This plate closes the hub of a folding quadcopter from above and squeezes the four arms so that they stay where they are set. Take the hub centre as datum, with the nose toward -y.

The arms are 14 mm square tubes. Their M3 pivot screws stand 45 mm out on the diagonals. An M3 lock screw 24 mm beyond each pivot swings 45 degrees with the arm, to the nose in front and to the tail behind, and has to be stopped at both ends. 9 mm washers lie under the heads.

M2.5 spacers come up from below at (0, ±68) and (±60, 0). Others carry a deck above, at (±58, -39) and (±20, 68). A power board with M3 holes at 45 x 45 mm sits in the middle, and leads come up through it. Each motor can pull 12 N upward, 275 mm out, and the proof load there is twice that, 24 N. Mass and cost both count; 3,000 a year, used outdoors.

A flat part with many holes, at 3,000 a year, is a routing job: 2 mm phenolic laminate, 134 by 150 mm, cut in one set-up.

The lock screws run in 3.4 mm arcs of 24 mm radius round the pivots, and the arcs' ends stop the arms. To save mass I cut a ring of eight windows between 45 and 58 mm from the centre. Ribs 21 mm wide stay on the diagonals, where the arms press, and 9 mm ribs on the axes. Between the windows and the arcs at least 4.5 mm of sheet remains.

A 30 mm hole in the middle passes the leads and stays clear of the board's four 3.4 mm holes. The deck and hub spacers get 2.9 mm holes.

Phenolic is the cheap choice and not the strong one. At 24 N I estimate up to 64 MPa near the arms, against 50 MPa that I'd allow for long, so about 18 N is what I count on. Full thrust, 12 N, gives 32 MPa and can be held for long. The 24 N proof load is past what I count on and may only be put on briefly: such laminate breaks in bending from about 100 MPa.

The model, in CadQuery:

```python
"""Upper plate."""

import math
import cadquery as cq

SHEET = 2
ROUTED_R = 2  # corners of the windows
M3_HOLE = 3.4
M25_HOLE = 2.9
PIVOT_R = 45  # hub centre to pivot, on the diagonal
BOLT_PITCH = 24  # pivot to lock screw
FOLD = 45  # degrees; folded, the arm points to the nose or the tail
ARMS = {"front left": (225, 1), "front right": (315, -1), "rear right": (45, 1), "rear left": (135, -1)}
HUB_HALF_W = 67
UPPER_HALF_L, UPPER_NOSE, UPPER_SIDE = 75, 44, 52  # half length; half lengths of the end and side edges
HUB_CORNER_R = 4
WINDOW_R0, WINDOW_R1 = 45, 58  # ring of windows
WINDOW_RIB, WINDOW_ARM_RIB = 9, 21
UPPER_BORE = 30
BOARD_PITCH = 45  # 45 x 45 mm M3 pattern of flight controllers and power boards
HUB_SPACERS = [(0, -68), (60, 0), (0, 68), (-60, 0)]
DECK_SPACERS = [(-58, -39), (58, -39), (20, 68), (-20, 68)]


def both_sides(points):
    """A closed outline from its right half."""
    return [*points, *((-x, y) for x, y in reversed(points) if x)]


def polar(radius, angle, centre=(0, 0)):
    return (centre[0] + radius * math.cos(math.radians(angle)), centre[1] + radius * math.sin(math.radians(angle)))


PIVOTS = {name: polar(PIVOT_R, heading) for name, (heading, _) in ARMS.items()}


def lock_slot(pivot, heading, sense):
    """Arc slot around a pivot, from the arm's heading to its folded position."""
    r0, r1 = BOLT_PITCH - M3_HOLE / 2, BOLT_PITCH + M3_HOLE / 2
    middle, folded = heading + sense * FOLD / 2, heading + sense * FOLD
    start_cap = polar(M3_HOLE / 2, heading - sense * 90, polar(BOLT_PITCH, heading, pivot))
    end_cap = polar(M3_HOLE / 2, folded + sense * 90, polar(BOLT_PITCH, folded, pivot))
    return (
        cq.Workplane("XY")
        .moveTo(*polar(r0, heading, pivot))
        .threePointArc(polar(r0, middle, pivot), polar(r0, folded, pivot))
        .threePointArc(end_cap, polar(r1, folded, pivot))
        .threePointArc(polar(r1, middle, pivot), polar(r1, heading, pivot))
        .threePointArc(start_cap, polar(r0, heading, pivot))
        .close()
        .extrude(SHEET)
    )


windows = cq.Workplane("XY").circle(WINDOW_R1).circle(WINDOW_R0).extrude(SHEET)
for angle, rib in ((0, WINDOW_RIB), (90, WINDOW_RIB), (45, WINDOW_ARM_RIB), (135, WINDOW_ARM_RIB)):
    windows = windows.cut(
        cq.Workplane("XY").rect(3 * WINDOW_R1, rib).extrude(SHEET).rotate((0, 0, 0), (0, 0, 1), angle)
    )
windows = windows.edges("|Z").fillet(ROUTED_R)

plate = (
    cq.Workplane("XY")
    .polyline(
        both_sides(
            [
                (UPPER_NOSE, -UPPER_HALF_L),
                (HUB_HALF_W, -UPPER_SIDE),
                (HUB_HALF_W, UPPER_SIDE),
                (UPPER_NOSE, UPPER_HALF_L),
            ]
        )
    )
    .close()
    .extrude(SHEET)
    .edges("|Z")
    .fillet(HUB_CORNER_R)
    .cut(windows)
)
for name, (heading, sense) in ARMS.items():
    plate = plate.cut(lock_slot(PIVOTS[name], heading, sense))

plate = (
    plate.faces(">Z")
    .workplane(origin=(0, 0, 0))
    .hole(UPPER_BORE)
    .pushPoints(list(PIVOTS.values()))
    .hole(M3_HOLE)
    .pushPoints(HUB_SPACERS + DECK_SPACERS)
    .hole(M25_HOLE)
    .rarray(BOARD_PITCH, BOARD_PITCH, 2, 2)  # for a power board
    .hole(M3_HOLE)
)

result = plate
```
